Cold propane vapour, at most 0.29 L/s, returns through this line from a chiller's accumulator to its compressor, which shakes on rubber mounts. Measured from the mouth of the compressor's upward socket (x right, y rear, z up), the accumulator's socket has its mouth at (-131, 143, 26) mm and faces right. Both sockets have 8 mm bores and need a brazed lap of at least 5 mm. The compressor's shell reaches to x = -16 and y = 120, and a terminal box on its right side rises to z = 7; the cabinet side is at x = 15.8, a pump hose's insulation starts at y = 158 and a shelf flange hangs at z = 45. A 2 mm capillary is soldered along the line to warm the vapour, and 9 mm of foam goes round it. The circuit is designed for 25 bar. Output is 1,000 a year.

The route goes round the compressor's rear corner at one level, 26 mm above the socket, then turns down into it. Two bends are enough. The long legs keep more than 100 mm of straight tube each, which makes soldering the capillary along them simple, and they bend a little as the compressor moves.

Copper suits both the brazing and the heat exchange with the capillary. The size is 7.94 × 0.75 mm. At 0.29 L/s the vapour moves at 9 m/s in its 6.44 mm bore; a 6.35 mm tube with 4.95 mm bore would raise that to 15 m/s and cost suction pressure. The larger tube enters the 8 mm sockets with 0.06 mm play and 6 mm of lap.

Both bends have 20 mm radius, 2.5 diameters, so the tube stays round. With its foam, the line is 26 mm thick and still clears the side by about 3 mm.

CAD program (build123d, mm):

```python
"""Suction line. The mouth of the compressor's socket is at (93, 205, 98); x, y and z point as in the brief."""

import math
from build123d import *

LAP = 6
WIDE_TUBE = (7.94, 0.75)
COIL_X = 66
COIL_OUT = (-COIL_X, 348)
SUCTION = (93, 205)
SOCKET_Z = 98
SUCTION_Z = 124
SUCTION_R = 20
CAN_OUTLET = 28
SUCTION_PATH = [(COIL_OUT[0] + CAN_OUTLET - LAP, COIL_OUT[1], SUCTION_Z), (SUCTION[0], COIL_OUT[1], SUCTION_Z), (*SUCTION, SUCTION_Z), (*SUCTION, SOCKET_Z - LAP)]


def route(corners, r):
    """The lines and arcs of a path whose corners are bent to radius r."""
    points = [Vector(c) for c in corners]
    at, path = points[0], []
    for before, corner, after in zip(points, points[1:], points[2:]):
        a, b = (corner - before).normalized(), (after - corner).normalized()
        setback = r * math.tan(math.radians(a.get_angle(b)) / 2)
        if (corner - a * setback - at).length > 0.01:
            path.append(Edge.make_line(at, corner - a * setback))
        at = corner + b * setback
        path.append(Edge.make_tangent_arc(corner - a * setback, a, at))
    return path + [Edge.make_line(at, points[-1])]


size = WIDE_TUBE
path = route(SUCTION_PATH, SUCTION_R)

d, wall = size
with BuildPart() as piece:
    with BuildSketch(Plane(path[0] @ 0, z_dir=path[0] % 0)):
        Circle(d / 2)
        Circle(d / 2 - wall, mode=Mode.SUBTRACT)
    sweep(path=Wire(path))

result = piece.part
```
